A worn hand-exercise machine needs a shell that seats it on the back of the left hand, for palms 76 to 102 mm wide. A 5 mm foam pad goes under it. The knuckles and the thumb must stay free to move.

Datum: top centre of the shell, y toward the elbow, x toward the little finger. A rail 9 mm wide stands along the top, held by M3 screws at y = -9 and 12. Two accessory blocks, 15 × 12 mm, sit on the shoulders, centred about 31 mm to each side and leaning outward by 18 degrees; each has two M2.5 screws about 26 mm out, 6 mm apart along y and centred on y = -1.

Two 20 mm straps of 1.5 mm webbing close under the hand. One crosses the palm at y = -27 and leaves the shell 14 mm below its top; the other passes the wrist at y = 39 and leaves it 35 mm below.

Finger force tips the machine with 6.1 N m, which the straps must hold. 500 a year, wiped clean.

A strap can only pull, so when the front lifts, the rear edge of the shell's top, at y = 20, bears on the hand through the pad. The palm strap runs askew and pulls at its two slots, at about y = -9 on the thumb side and -19 on the other, 29 and 39 mm from that edge. So 6.1 N m becomes about 90 N at each slot, or 180 N in all. The shell therefore needs a firm rear edge and a firm tab at the palm, firm sides at the wrist for when the front is pushed down, and little elsewhere.

I cut it flat from 3 mm copolyester, then heat it and drape it over a former. At 500 a year a former costs far less than a mould, and all holes and slots are already in the blank.

The top stays flat for about 10 mm, enough for the 9 mm rail. From there the sheet bends to shoulders at 18 degrees, then to 52 and to 84 degrees down the sides. The shoulders seat only the inner 4 mm or so of the accessory blocks, round their screws; the outer 11 mm hang over the next bend, so the two screws alone keep each block from tipping outward. Each block needs a wedge under that overhang, shaped to the bend and about 4 mm thick at its outer end. Only the wings near the wrist reach the steepest faces, so wide palms aren't boxed in.

To clear the knuckles, the front edge stops about 15 mm ahead of the datum at the middle and 24 mm on the thumb side. A tab on the little-finger side runs on to about 36 mm to hold the palm strap. The strap slots are 3.6 mm wide, and tumbling rounds their edges to spare the webbing.

The part in build123d (millimetres):

```python
"""Hand shell."""

import math
from functools import cache
from typing import NamedTuple
from build123d import *

SHELL_SCREW_Y = (-9, 12)
NAP = 0.1
HAND_SHEET = 3
STRAP = 1.5
STRAP_TURN = 1.6
STRAP_SLOT = 3.6
SEWN_TAIL = 42
HAND_FACETS = [(18, 10, 0, 0, 30), (52, 34, -7.8, -0.1, 16), (84, 48, -25.7, -0.16, 16)]  # angle, x and z at HAND_FACETS_Y, taper, outer radius
HAND_FACETS_Y = -10
HAND_WING = [(46, 14, 3), (52, 21, 6), (68, 22, 5), (60, 54, 5), (47, 51, 6), (36, 24, 16), (10, 20, 40)]
HAND_SHELL = [(-51, 6, 3), (-43, -25, 4), (8, -14, 36), (26, -18, 10), (29, -35, 4), (44, -37, 4), (50, -6, 6), *HAND_WING, *((-x, y, r) for x, y, r in HAND_WING[::-1])]
HAND_STRAPS = {"palm": (-27, 20, -14), "wrist": (39, 20, -35)}  # y under the hand, width, height of its slots
SIDE_BLOCK_Y = -1
SIDE_BLOCK_FROM = 14.5
SIDE_BLOCK_SCREWS = [(2.8, -3), (2.8, 3)]
NEUTRAL = 0.5


class Bend(NamedTuple):
    """A bend of a blank. It begins at `start` and runs `length` along `way`; a positive angle folds up."""
    start: Vector
    way: Vector
    angle: float
    radius: float
    length: float
    axis: Axis

    def curl(self, share=1.0):
        """Takes the flat at that share of the bend to where it lies after bending."""
        about = Pos(self.axis.position)
        return about * Location((0, 0, 0), self.axis.direction, self.angle * share) * about.inverse() * Pos(self.way * (-self.length * share))


def bend(start, way, angle, radius, t, neutral=NEUTRAL):
    start, way = Vector(start), Vector(way).normalized()
    axis = Axis((start.X, start.Y, t + radius if angle > 0 else -radius), (way.Y, -way.X, 0))
    return Bend(start, way, angle, radius, math.radians(abs(angle)) * (radius + neutral * t), axis)


def facet(angle, reach, taper=0.0):
    """A face of a former round the y axis: its angle from the top, its distance at y = 0, and how that grows along y."""
    across = Vector(math.sin(math.radians(angle)), 0, math.cos(math.radians(angle)))
    return Plane(across * reach, x_dir=(across.Z, 0, -across.X), z_dir=across - Vector(0, taper, 0))


def moved(place, point):
    return (place * Pos(point)).position


def lie(base, chain):
    """Where the blank lies after a chain of bends."""
    place = base.location
    for b in chain:
        place = place * b.curl()
    return place


def over(base, faces, t, before=(), up=False):
    """The bends that take a blank from the base over further (face, radius) of a former; up: the blank lies on it face down, after the bends `before`."""
    chain, sense = [*before], -1 if up else 1
    for face, radius in faces:
        here = Plane(lie(base, chain))
        point, normal = here.to_local_coords(face.origin), here.to_local_coords(here.origin + face.z_dir * sense)
        way, angle = Vector(normal.X, normal.Y).normalized() * sense, math.acos(normal.Z)
        corner = sense * point.dot(normal) / math.sin(angle)
        chain.append(bend(way * (corner - (radius + t * up) * math.tan(angle / 2)), way, -sense * math.degrees(angle), radius, t))
    return chain


class Blank(NamedTuple):
    """A flat outline, its thickness, the plane of the part that stays flat, and the chains of bends that leave it."""
    flat: Face
    t: float
    base: Plane
    chains: list

    def point(self, x, y, z):
        """Where a point of the flat lies after bending."""
        point, place = Vector(x, y, z), self.base.location
        for chain in self.chains:
            if (point - chain[0].start).dot(chain[0].way) > 0:
                for b in chain:
                    share = (point - b.start).dot(b.way) / b.length
                    place = place * b.curl(min(max(share, 0), 1))
                    if share < 1:
                        break
                break
        return moved(place, point)


def between(faces, b, low, high):
    """The parts of flat faces that lie from low to high past the start of a bend."""
    side = Vector(-b.way.Y, b.way.X) * 900
    strip = Face(Wire.make_polygon([b.start + b.way * d + side * s for d, s in ((low, -1), (high, -1), (high, 1), (low, 1))]))
    return [part for face in faces for common in [face.intersect(strip)] if common for part in common.faces()]


def curled(faces, b, t):
    """The bent zone of a blank: a ring segment, trimmed square to the sheet along the blank's edges."""
    zone = between(faces, b, -0.2, b.length + 0.2)
    share = lambda p: (p - b.start).dot(b.way) / b.length
    lift = lambda p, z: moved(b.curl(share(p)), (p.X, p.Y, z))
    along = [(e @ (k / 4) - b.start).dot(b.axis.direction) for f in zone for e in f.edges() for k in range(5)]
    ends = [b.start + b.axis.direction * v for v in (min(along) - 3, max(along) + 3)]
    ring = Solid.revolve(Face(Wire.make_polygon([*ends, *(p + Vector(0, 0, t) for p in ends[::-1])])), abs(b.angle), b.axis if b.angle > 0 else -b.axis)
    cuts = [[e @ (k / 12) for k in range(13)] for f in zone for e in f.edges() if -0.19 < share(e @ 0.5) * b.length < b.length + 0.19]
    knives = [Face.make_surface_from_curves(*(Edge.make_spline([lift(p, z) for p in cut], parameters=list(range(13))) for z in (-0.3, t + 0.3))) for cut in cuts]
    inside = [lift(sum(corners, Vector()) / 3, t / 2) for f in between(faces, b, 0, b.length) for points, triangles in [f.tessellate(0.02)]
              for corners in [max(([points[i] for i in three] for three in triangles), key=lambda c: (c[1] - c[0]).cross(c[2] - c[0]).length)]]
    return [part for part in ring.split(Compound(knives), Keep.ALL) if any(part.is_inside(p) for p in inside)]


def folded(blank):
    """The solid that a blank becomes."""
    middle, parts = [blank.flat], []
    plate = lambda faces, place: [place * Solid.extrude(f, (0, 0, blank.t)) for f in faces]
    for chain in blank.chains:
        rest, place = between(middle, chain[0], -1, 900), blank.base.location
        middle = between(middle, chain[0], -900, 0)
        for b, after in zip(chain, [*chain[1:], None]):
            if not between(rest, b, 0, 900):
                break
            parts += [place * part for part in curled(rest, b, blank.t)]
            place, flat = place * b.curl(), between(rest, b, b.length, 900)
            parts += plate(between(flat, after, -900, 0) if after else flat, place)
            rest = between(rest, b, b.length - 1, 900)
    first, *others = plate(middle, blank.base.location) + parts
    return first.fuse(*others, tol=2e-3)


def outline(corners, mirrored=False):
    """A flat face through (x, y, corner radius); mirrored: the corners give the half at +x."""
    corners = [*corners, *((-x, y, r) for x, y, r in corners[::-1] if x)] if mirrored else corners
    with BuildSketch() as sketch:
        Polygon(*[c[:2] for c in corners], align=None)
        for x, y, r in corners:
            if r:
                fillet(sketch.vertices().sort_by_distance((x, y, 0))[0], r)
    return sketch.face()


def drilled(flat, holes, slots=()):
    """A flat face less round holes (x, y, diameter) and slots (from, to, width)."""
    with BuildSketch() as sketch:
        add(flat)
        for x, y, d in holes:
            with Locations((x, y)):
                Circle(d / 2, mode=Mode.SUBTRACT)
        for a, b, width in slots:
            with Locations((Vector(a) + Vector(b)) / 2):
                SlotCenterPoint((0, 0), (Vector(b) - Vector(a)) / 2, width, mode=Mode.SUBTRACT)
    return sketch.face()


CLEARANCE = {2: 2.2, 2.5: 2.7, 3: 3.4, 4: 4.5}


def hand_facet(number, side, layer):
    """A face of the hand's former and its bend radius, `layer` above the outside of the hand shell."""
    angle, x, z, taper, radius = HAND_FACETS[number]
    reach = x * math.sin(math.radians(angle)) + z * math.cos(math.radians(angle)) - taper * HAND_FACETS_Y
    return facet(side * angle, reach, taper).offset(layer), radius + layer


def round_hand(flat, t, layer):
    base = Plane.XY.offset(layer)
    return Blank(flat, t, base, [over(base, [hand_facet(k, side, layer) for k in range(len(HAND_FACETS))], t) for side in (1, -1)])


def strap(base, faces, y, width, slot_z):
    """Webbing that passes under the limb, up inside both wings, out through their slots and back on itself; base and faces carry its outer layer.
    The short tail is sewn down. The long one, on the thumb's side, is pulled tight and holds by hook and loop. Gives the blank and each slot's ends."""
    middle, layer, chains, turns, slots = Vector(0, y), STRAP + NAP, [], {}, []
    inner = base.offset(-layer)
    for side in (1, -1):
        (*free, (wing, last)), way = faces(side), Vector(side, 0)
        chain = over(inner, [*((face.offset(-layer), radius - layer) for face, radius in free), (wing.offset(-STRAP - 2 * STRAP_TURN), last - layer)], STRAP)
        place = lie(inner, chain)
        rise = moved(place, middle + way).Z - moved(place, middle).Z
        turns[side] = bend(middle + way * ((slot_z - moved(place, middle).Z) / rise), way, 180, STRAP_TURN, STRAP)
        back = [*zip([base, *(face for face, _ in free)], (radius for _, radius in faces(side)))][::-1] + faces(-side)[:-1]
        chains.append(over(inner, [(face.offset(STRAP), radius) for face, radius in back], STRAP, [*chain, turns[side]], up=True))
        slots.append([moved(place, turns[side].start + way * (STRAP_SLOT / 2 - 0.2) + Vector(-way.Y, way.X) * s * (width / 2 - 0.5) + Vector(0, 0, STRAP + 2 * STRAP_TURN)) for s in (1, -1)])
    tails = {1: turns[1].start.X - turns[-1].start.X - SEWN_TAIL, -1: SEWN_TAIL}
    right, left = (turns[side].start.X + side * (turns[side].length + tails[side]) for side in (1, -1))
    return Blank(outline([(right, y - width / 2, 0), (right, y + width / 2, 0), (left, y + width / 2, 0), (left, y - width / 2, 0)]), STRAP, inner, chains), slots


@cache
def hand_strap(which):
    y, width, slot_z = HAND_STRAPS[which]
    if which == "palm":
        faces = lambda side: [*([(facet(220, 61, 0.35), 12), (facet(262, 50, 0.1), 6)] if side > 0 else [(facet(100, 47, 0.1), 6)]), (hand_facet(1, -side, 0.1)[0], 4)]
        return strap(facet(171, 44, 0.35), faces, y, width, slot_z)
    faces = lambda side: [(facet(180 + side * 45, 72, -0.1), 20), (hand_facet(2, -side, 0.1)[0], 12)]
    return strap(facet(180, 66, 0.05), faces, y, width, slot_z)


def strap_slots(blank, straps):
    """The slots of a shell's blank for straps, each given with the number of bends before its wing."""
    slots = []
    for (_, ends), bends in straps:
        for pair in ends:
            wing = lie(blank.base, blank.chains[pair[0].X < 0][:bends]).inverse()
            slots.append((*(tuple(moved(wing, p))[:2] for p in pair), STRAP_SLOT))
    return slots


def side_block_place(side):
    """The side block stands on the hand shell's shoulder; its x runs outward."""
    face = hand_facet(0, side, 0)[0]
    corner = Vector(side * HAND_FACETS[0][1], SIDE_BLOCK_Y, 0)
    return Plane(corner + face.x_dir * side * SIDE_BLOCK_FROM, x_dir=face.x_dir * side, z_dir=face.z_dir).location


@cache
def hand_shell_blank():
    blank = round_hand(outline(HAND_SHELL), HAND_SHEET, -HAND_SHEET)
    holes = [(0, y, CLEARANCE[3]) for y in SHELL_SCREW_Y]
    for side, chain in zip((1, -1), blank.chains):
        holes += [(*tuple(moved(lie(blank.base, chain[:1]).inverse() * side_block_place(side), p))[:2], CLEARANCE[2.5]) for p in SIDE_BLOCK_SCREWS]
    return blank._replace(flat=drilled(blank.flat, holes, strap_slots(blank, [(hand_strap("palm"), 2), (hand_strap("wrist"), 3)])))


blank = hand_shell_blank()

with BuildPart() as piece:
    add(folded(blank))

result = piece.part
```
